Dust from a router's drilling head leaves through a rising and falling tube of 95 mm outside diameter, and this part guides that air up to the hood's 3 mm steel roof, where the site's 100 mm EN 1506 duct end plugs in from above. Measured down from the roof's underside on the common axis, the moving tube's open upper end travels between 43 and 413 mm, and a nozzle of 101 mm diameter at its foot rises to 498 mm at the top of the stroke. The part must not touch the moving tube, carries 700 m³/h of air with wood chips, and is needed 60 times a year.

The same bore can serve both neighbours: 100 mm takes the site's duct end at the top and leaves 2.5 mm all round the 95 mm tube below. The two stay apart only if the socket hangs straight: a lean of 0.3° moves its lower end by 2.4 mm, nearly the whole gap. So I weld it in a jig and true it afterwards, until that end lies within 1 mm of the axis. Air drawn in through the gap keeps dust inside.

The length has a lower and an upper limit. Below 413 mm the moving tube would drop out at the bottom of its stroke; beyond 498 mm the nozzle would strike at the top. At 460 mm the tubes still overlap by 47 mm, and the nozzle stops 38 mm short.

S235 tube is not stocked at 104 mm outside with a 2 mm wall, so I roll it from 2 mm S235 sheet, 460 x 320 mm, weld the seam, grind it flush inside and weld the tube under the steel roof. It has no holes or flanges, so chips find nothing to catch on. The paint goes on with the roof's.

CAD program (FreeCAD, mm):

```python
"""Drill socket. z = 0 is its open lower end; its upper end, at z = 460, meets the roof's underside."""

import FreeCAD as App
import Part
from FreeCAD import Vector

SHEET = 2
DRILL_SOCKET_D = 104
DRILL_SOCKET_L = 460

d = DRILL_SOCKET_D
wall = SHEET
length = DRILL_SOCKET_L

outer = Part.makeCylinder(d / 2, length)
bore = Part.makeCylinder(d / 2 - wall, length)

result = outer.cut(bore)
Part.show(result)
```
